A fast-cycling servo motor needs a light rotor core built of sheets, 1.5 million a year, to carry its magnets and return their flux. The core is 75 mm long on a shaft whose knurled seat measures 13.04 mm, and holds three rows of eight magnets, each row turned 5° from the last. The magnets are glued on, 7.2 mm wide, flat underneath, 2.5 mm thick in the middle, with their crowns at 12.3 mm radius; together they pass on 4.09 N·m at peak, and nothing of the core may stand above them.

Crown radius less magnet thickness puts the flats 9.8 mm from the axis, so the sheet has eight flats, 19.6 mm across. It is stamped from 0.5 mm M400-50A strip with bonding varnish, which holds the packs together.

Between the flats stand small nibs, out to 22 mm diameter. They leave beds 7.4 mm wide, so each magnet drops in with 0.2 mm of play and needs no fixture to place it sideways. At peak torque each magnet pushes sideways with about 4.09 / (24 × 0.011) = 15 N. The glue takes that, with the nibs as a stop. Their corners are rounded to 0.25 mm.

The bore is a plain 13 mm circle, 0.04 mm under the knurl, so the sheets press on and need no key. A round bore also lets one sheet serve all three rows at any angle. Under the magnets 3.3 mm of iron remains for the flux.

The model, in FreeCAD:

```python
"""Rotor lamination."""

import math
import FreeCAD as App
import Part
from FreeCAD import Vector

SHEET = 0.5
POLES = 8
CORE_BORE = 13
CORE_FLATS = 19.6
CORE_D = 22
NIB_R = 0.25
MAGNET_W = 7.2
MAGNET_PLAY = 0.2


def annulus(outside, inside, height):
    return Part.makeCylinder(outside / 2, height).cut(Part.makeCylinder(inside / 2, height))


lamination = annulus(CORE_D, CORE_BORE, SHEET)

# a flat bed for each magnet, between two nibs
width = MAGNET_W + MAGNET_PLAY
bed = Part.makeBox(2, width, SHEET + 2, Vector(CORE_FLATS / 2, -width / 2, -1))
beds = [bed.rotated(Vector(0, 0, 0), Vector(0, 0, 1), i * 360 / POLES) for i in range(POLES)]
lamination = lamination.cut(beds)

corners = [
    e for e in lamination.Edges
    if isinstance(e.Curve, Part.Line)
    and e.BoundBox.ZLength > SHEET / 2
    and math.hypot(e.CenterOfMass.x, e.CenterOfMass.y) > CORE_D / 2 - 0.01
]
lamination = lamination.makeFillet(NIB_R, corners)

result = lamination
Part.show(result)
```
